This outer skin forms the right rear post of a truck's cab and closes the body below it. 300 a year.

Datum, mm: s runs back along the outer skin from its front edge, z up from the floor. The body is straight to s 310, then turns 82 degrees at radius 190.

- Lower panel's top edge (s/z): 0/1,144, 163/1,103, 276/1,020, 433/871, 600/722. Show an even, narrow gap.
- Rear cover starts at s 583. Roof ring's underside: z 2,025. Electrics cover's top: z 1,303.
- A 50 mm post tube touches the skin inside at s 360, for welding. The roof is drop-tested to ISO 6055.
- Outside: a 25 kg cabinet, lower M6 screws at s 30 and 260, z 1,272. Breaker box: M5 at s 291, z 1,211 and s 236, z 1,079; lead grommet 26 at s 271, z 1,145.
- Six leads up to 10 mm enter near s 408, z 1,660 to 1,820.
- Electrics inside need air at z 1,178.

One piece of 6 mm S235 makes both the post and the body's upper corner, so there is no seam where the cab meets the truck. It is laser-cut flat and rolled to the 190 mm corner. At 6 mm it takes the M5 and M6 threads directly.

The post part rises from s 300, narrowing to 162 mm at the roof. Most of that lies on the curve, which stiffens the sheet, and the tube welded inside at s 360 stiffens it further. The drop test must still prove the whole guard.

Below, the edge follows the lower panel, set 2 mm up and 2 mm back. Measured square to the edge, the gap is 2 mm at the front and 2.8 mm on the slope; the 0.8 mm between them is within what rolling and welding leave. The edge ends at s 575, 8 mm short of the rear cover. The body part stops level with the electrics cover at z 1,303.

A slot 36 mm wide and 328 mm high lets the leads in round the corner. Left bare, its edge would chafe them as the truck shakes, so 0.7 m of rubber edge trim for 6 mm plate lines it all round. The trim is a bought part, which the model leaves out; it is pushed on after welding and painting, before the leads go in. With 3 mm of rubber on each side, 30 mm of the width stays open for leads of up to 10 mm. Four 74 x 8 mm vents serve the electrics.

The model, in CadQuery:

```python
"""Right post shell, in its place on the truck: x runs forward, y to the left from the truck's middle, z up from the floor.

The skin's front edge is at x = 300, so on the straight part x = 300 - s. The shell is built on the left and mirrored to the right.
"""

import math
import cadquery as cq


def grid(us, vs):
    return [(u, v) for u in us for v in vs]


def moved(points, by):
    return [(u + by[0], v + by[1]) for u, v in points]


BODY_Y, BODY_FRONT, CORNER_X, CORNER_R, PANEL_T = 616, 300, -10, 190, 6
INSIDE_Y = BODY_Y - PANEL_T
SEAM_S = 1035  # panel edges are (length along the body from its front edge, height)
RIGHT_SWEEP = [(0, 1144), (66, 1138), (163, 1103), (276, 1020), (356, 947), (433, 871), (510, 790), (600, 722), (760, 635), (SEAM_S, 545)]
PANEL_GAP = 2
VENT_Z, VENT_W = (1168, 1188), 8
GROMMET_D = 26
ROOF_Z = (2025, 2130)
COVER_Z = (1150, 1303)
CAB_LOW_SCREWS = grid((40, 270), [1272])
BREAKER_AT, BREAKER_HOLES = (29, 1145), [(-20, 66), (35, -66)]


def onto(point):
    """The place on the skin of a flat (length along the body, height), and the direction square into the skin there."""
    straight = BODY_FRONT - CORNER_X
    turn = max(0, point.x - straight) / CORNER_R
    x = BODY_FRONT - min(point.x, straight) - CORNER_R * math.sin(turn)
    y = BODY_Y - CORNER_R * (1 - math.cos(turn))
    return cq.Vector(x, y, point.y), cq.Vector(math.sin(turn), -math.cos(turn), 0)


def knife(edge):
    """A flat edge rolled onto the body, as a face that stands square to the skin."""
    count = 1 if edge.BoundingBox().xlen < 1e-3 else max(6, round(edge.Length() / 16))
    steps = [k / count for k in range(count + 1)]
    marks = [onto(edge.positionAt(u)) for u in steps]
    outer, inner = (
        cq.Edge.makeSpline([at + inward * depth for at, inward in marks], parameters=steps)
        for depth in (-3, PANEL_T + 3)
    )
    return cq.Face.makeRuledSurface(outer, inner)


def split_by(piece, edges):
    """The parts of a sheet inside and outside a flat loop, smallest first."""
    cutter = cq.Shell.makeShell([knife(e) for e in edges])
    return sorted(piece.split(cutter).Solids(), key=lambda s: s.Volume())


POST_REAR_S = 575

# the lower panel's sweeping top edge, a gap higher, as far as the post's rear
sweep = cq.Edge.makeSpline([cq.Vector(s + PANEL_GAP * (0 < s < SEAM_S), z + PANEL_GAP) for s, z in RIGHT_SWEEP])
rear_plane = cq.Face.makePlane(4000, 4000, (POST_REAR_S, 800, 0), (1, 0, 0))
edge = min(sweep.split(rear_plane).Edges(), key=lambda e: e.Center().x)
start, end = edge.startPoint(), edge.endPoint()

# the rear edge bends gently at (505, 1300)
bend, top = cq.Vector(505, 1300), cq.Vector(462, ROOF_Z[0])
below, above = (bend - end).normalized(), (top - bend).normalized()
reach = 900 * math.tan(below.getAngle(above) / 2)

rest = (
    cq.Workplane("XY")
    .moveTo(end.x, end.y)
    .lineTo(*(bend - below * reach).toTuple()[:2])
    .tangentArcPoint((bend + above * reach).toTuple()[:2], relative=False)
    .lineTo(top.x, top.y)
    .lineTo(300, ROOF_Z[0])
    .lineTo(300, COVER_Z[1] + 20)
    .tangentArcPoint((300 - 20, COVER_Z[1]), relative=False)
    .lineTo(0, COVER_Z[1])
    .lineTo(start.x, start.y)
    .wire()
)
loop = [edge, *rest.val().Edges()]

# the leads' slot, lined with 0.7 m of bought edge trim after painting
window = cq.Workplane("XY", origin=(408, 1804, 0)).rect(36 - 2 * 16, 328 - 2 * 16).offset2D(16).val().Edges()

# the body's left side and corner
spare = 20
corner_y = BODY_Y - CORNER_R
inside_r = CORNER_R - PANEL_T
diagonal = math.sqrt(0.5)
sheet = (
    cq.Workplane("XY")
    .moveTo(BODY_FRONT + spare, BODY_Y)
    .lineTo(CORNER_X, BODY_Y)
    .threePointArc(
        (CORNER_X - CORNER_R * diagonal, corner_y + CORNER_R * diagonal),
        (CORNER_X - CORNER_R, corner_y),
    )
    .lineTo(CORNER_X - inside_r, corner_y)
    .threePointArc(
        (CORNER_X - inside_r * diagonal, corner_y + inside_r * diagonal),
        (CORNER_X, INSIDE_Y),
    )
    .lineTo(BODY_FRONT + spare, INSIDE_Y)
    .close()
    .extrude(2500)
)

panel = split_by(sheet.val(), loop)[0]
panel = split_by(panel, window)[-1]

side = cq.Workplane("XZ", origin=(0, BODY_Y, 0))
result = (
    cq.Workplane(obj=panel)
    .cut(side.pushPoints(grid((118, 205), VENT_Z)).slot2D(74, VENT_W).extrude(PANEL_T))
    .cut(side.pushPoints(CAB_LOW_SCREWS).circle(6 / 2).extrude(PANEL_T))
    .cut(side.pushPoints(moved(BREAKER_HOLES, BREAKER_AT)).circle(5 / 2).extrude(PANEL_T))
    .cut(side.pushPoints([BREAKER_AT]).circle(GROMMET_D / 2).extrude(PANEL_T))
    .mirror("XZ")
)
```
